A sealed valve box sits across a narrow crawler hull, and one of these supports each end of it; 100 a year. Take the outer face of the box's end wall and the hull's centreline as datum. The hull's two 6 mm sides, 252 mm apart over their outer faces, are welded on from below; at the front end they reach only 30 mm beyond the datum wall. Two M16 tie rods screw in 152 mm either side of centre and 38 mm outside the wall. Two stop blocks, centred 100 mm from the centreline and reaching 15.5 mm outside the wall, are welded on top and take 12.3 kN away from the box. When the crawler is lifted by the box, a rod can carry 1.2 kN. Rubber tracks run 40 mm below. The crawler works in silty water.

The rods stand 26 mm outside the hull's sides, so this is a flat plate with an ear at each end. I cut it from 12 mm stainless 304, which welds to the hull and gives the M16 rods 12 mm of thread. A lock nut still fits above the tracks.

The plate reaches 45 mm under the box for support. Between the ears it ends 16 mm outside the wall, just past the stop blocks. The ears run out to 60 mm, which leaves 22 mm from each rod's axis to the edge.

At the hull's side the loaded section is 61 mm wide. One rod's 1.2 kN bends it with 1,200 × 26 / (61 × 12² / 6) = 21 MPa. The rod also stands 52.5 mm outside the middle of that section and twists it, with 1,200 × 52.5 / (0.29 × 61 × 12²) = 25 MPa of shear. Together that is √(21² + 3 × 25²) = 48 MPa, against the 210 MPa at which 304 yields, so tightening the rods governs more than lifting. A fully tightened M16 pulls some 40 kN and would bend the ears. Tighten the nuts that hold the box down to 12 N m only, with threadlocker: that pulls about 12 / (0.2 × 0.016) = 3,750 N, which gives 150 MPa. The outline is laser-cut and the two holes are tapped. Rounded corners alone don't keep it from cutting hoses and hands, and the program leaves the edges sharp, so break them all by 0.5 mm after cutting.

The part in build123d (millimetres):

```python
"""Saddle."""

from build123d import *

PX = (1, 0, 0)
PY = (0, 1, 0)
PZ = (0, 0, 1)
SIDES = (1, -1)
CUT = Mode.SUBTRACT
STAND = (Align.CENTER, Align.CENTER, Align.MIN)
SADDLE_T, SADDLE_IN, SADDLE_OUT, SADDLE_EAR = 12, 45, 16, 22  # the two plates that carry the valve box
STUD_X = 152
STUD_OUT = 38


def on(at, z=PZ, x=None):
    """A place whose z axis points along z."""
    return Location(Plane(at, x_dir=x or (PY if abs(z[0]) == 1 else PX), z_dir=z))


def bore(points, along, d, length):
    with Locations(*[on(at, along) for at in points]):
        Cylinder(d / 2, length, align=STAND, mode=CUT)


def outline(*corners, plane=Plane.XY):
    """A sketch through corners (x, y), or (x, y, radius) where they are rounded."""
    with BuildSketch(plane) as sketch:
        Polygon(*[corner[:2] for corner in corners], align=None)
        for x, y, *radius in corners:
            if radius:
                fillet(sketch.vertices().sort_by_distance((x, y, 0))[0], radius[0])
    return sketch.sketch


wide, narrow, end = STUD_X + SADDLE_EAR, STUD_X - SADDLE_EAR, STUD_OUT + SADDLE_EAR
half = [(wide, -SADDLE_IN, 8), (wide, end, 16), (narrow, end, 16), (narrow, SADDLE_OUT, 8)]
with BuildPart() as saddle:
    extrude(outline(*half, *[(-x, y, r) for x, y, r in half[::-1]]), SADDLE_T)
    bore([(s * STUD_X, STUD_OUT, 0) for s in SIDES], PZ, 16, SADDLE_T)

result = saddle.part
```
